When a robot's column turns, two flat cables roll in a ring-shaped room beneath it. Their outer run needs a smooth wall to lie against, and that wall turns with the column. We need 400 a year.

Angles are from the column's front, heights from the robot's mounting face. The cables stand on edge between 35 and 65 mm, and the outer one's outside runs at a radius of 320 mm. Both are clipped at 130°. From there they follow the wall back to a bend that wanders between 88° and −46°.

Three brackets hang from the column at −50°, 40° and 130°, each with an M6 hole at 127 mm height, on the wall's inner side. The hose clip has one at 130°, 81 mm high. The column's underside is at 140 mm. A fixed collar outside leaves 325 mm radius up to 48 mm height; the floor's liner is at 35 mm. Forces are light, the movement constant.

What the cables need is a smooth curve and no edges in their path, so the guide is a single strip of 2 mm DC01, laser-cut, rolled to an inner radius of 320 mm and powder-coated. Its outside at 322 mm passes the fixed collar with 3 mm to spare.

It spans 198°, from −60° to 138°. That is 14° beyond the furthest place the bend reaches at one end and 8° past the clip at the other, so the cables always have wall behind them.

The lower edge stands at 39 mm, 4 mm over the liner, and still backs most of the cables' height. But it lies against the outer cable's flank, 4 mm up, where a sharp corner can wear into the moving cable's sheath. So its inner corner is rounded to 0.5 mm along the whole strip before coating. The strip rises to 136 mm to reach the brackets, which keeps all three bracket fixings well above the cables. The column's underside stays 4 mm away. Four 6.6 mm holes serve the brackets and the hose clip.

CAD program (FreeCAD, mm):

```python
"""Loop guide. It begins on +x."""

import math
import FreeCAD as App
import Part
from FreeCAD import Vector

CLEAR = {3: 3.4, 4: 4.5, 5: 5.5, 6: 6.6, 8: 9, 10: 11, 12: 13.5, 14: 15.5, 16: 17.5, 20: 22}


def polar(r, angle):
    return r * math.cos(math.radians(angle)), r * math.sin(math.radians(angle))


LOOP_CLIP_TAB = 27
GUIDE_R, GUIDE_T, GUIDE_Z, GUIDE_ARC, GUIDE_BRACKETS = 320, 2, (39, 136), (-60, 138), (-50, 40, 130)
GUIDE_SEAT_Z = 147
GUIDE_BRACKET_HOLE = 20
GUIDE_CLIP_Z = 54
GUIDE_ROUND = 0.5  # on the lower edge's inner corner, which lies against the outer cable; made before coating


def holes(solid, places, d, depth, above=1):
    """Plain holes or flat-bottomed sinks."""
    tools = [Part.makeCylinder(d / 2, depth + above, origin - normal * depth, normal) for origin, normal in places]
    return solid.cut(tools)


GUIDE_HOLES = [*((angle, GUIDE_SEAT_Z - GUIDE_BRACKET_HOLE) for angle in GUIDE_BRACKETS), (GUIDE_BRACKETS[-1], GUIDE_CLIP_Z + LOOP_CLIP_TAB)]


def outward(r, angle, z):
    return Vector(*polar(r, angle), z), Vector(*polar(1, angle), 0)


start, end = GUIDE_ARC
inner, outer = GUIDE_R, GUIDE_R + GUIDE_T
bottom, top = GUIDE_Z
round_start = Vector(inner, 0, bottom + GUIDE_ROUND)
round_end = Vector(inner + GUIDE_ROUND, 0, bottom)
inset = GUIDE_ROUND * (1 - math.sqrt(0.5))
round_middle = Vector(inner + inset, 0, bottom + inset)

sides = Part.makePolygon([round_end, Vector(outer, 0, bottom), Vector(outer, 0, top), Vector(inner, 0, top), round_start])
corner = Part.Arc(round_start, round_middle, round_end).toShape()
profile = Part.Face(Part.Wire(sides.Edges + [corner]))

guide = profile.revolve(Vector(0, 0, 0), Vector(0, 0, 1), end - start)
guide = holes(guide, [outward(outer, angle - start, z) for angle, z in GUIDE_HOLES], CLEAR[6], 5)

result = guide
Part.show(result)
```
